A washing nozzle must be set nearer to or farther from a trolley by hand. This sliding member carries its hanging arm. Distances are in mm from the trolley's middle, drawn in.

- It slides in a fixed square tube, 26 inside, that reaches from -215 to 306. Travel is 350 outward.
- The arm swivels on an M8 bolt at 362, square to the slide and level. The arm's sleeve has its flat inner face at 382. This part must stop the swivel at 30 degrees outward.
- A sprung 8 mm button must end the travel by snapping into a hole in the fixed tube's underside at 270.
- The nozzle, at 432, pushes up with 70 N.
- Constant spray; 60 a year.

Everything here follows from sliding in a 26 mm bore: a 25 x 25 mm square tube, with 1 mm of play and no way to turn.

It starts at -200, so drawn out fully it still has 156 mm inside the fixed tube. There the nozzle stands 476 mm beyond the mouth, and 70 N bends the tube with 33 N m. With a 2 mm wall that is only 28 MPa.

The outer end needs no separate stop. Sawn off at 377.9 mm, its upper corner meets the sleeve's face at exactly 30 degrees. A 14.2 mm cross hole at 362 takes a welded sleeve, so the swivel's bolt can't crush the tube. The button looks out of an 8.3 mm hole in the underside at -80, which is 350 short of its catch.

It is 304, since paint would scrape off in the slide; sawn, and drilled in a jig.

The model, in CadQuery:

```python
"""Reach tube."""

import math
import cadquery as cq


def sin(degrees):
    return math.sin(math.radians(degrees))


def cos(degrees):
    return math.cos(math.radians(degrees))


T25_HEAVY = (25, 25, 2)
SLEEVE = {6: (10, 1.5), 8: (14, 2.5), 10: (16, 2.5)}
SLEEVE_HOLE = {d: tube[0] + 0.2 for d, tube in SLEEVE.items()}
BAR_FROM = -215
UPRIGHT_X = 397
SWIVEL_X = 362
SWIVEL_OUT = 30
REACH_END = SWIVEL_X + (UPRIGHT_X - 15 - SWIVEL_X - 12.5 * sin(SWIVEL_OUT)) / cos(SWIVEL_OUT)  # its corner stops the swivel
BUTTON_HOLES = (8.3, 8.5)
REACH_BUTTON_X = -80

start = BAR_FROM + 15
end = REACH_END

w, h, wall = T25_HEAVY
bore = (
    cq.Workplane("YZ", origin=(start, 0, 0))
    .rect(w - 2 * wall, h - 2 * wall)
    .extrude(end - start)
    .edges("|X")
    .fillet(wall)
)
tube = (
    cq.Workplane("YZ", origin=(start, 0, 0))
    .rect(w, h)
    .extrude(end - start)
    .edges("|X")
    .fillet(2 * wall)
    .cut(bore)
)

# Holes across the tube, through both walls
sleeve_hole = (
    cq.Workplane("XZ", origin=(SWIVEL_X, 0, 0))
    .circle(SLEEVE_HOLE[8] / 2)
    .extrude(w, both=True)
)

# Hole in the lower wall only
button_hole = (
    cq.Workplane("XY", origin=(REACH_BUTTON_X, 0, 0))
    .circle(BUTTON_HOLES[0] / 2)
    .extrude(-h)
)

result = tube.cut(sleeve_hole).cut(button_hole)
```
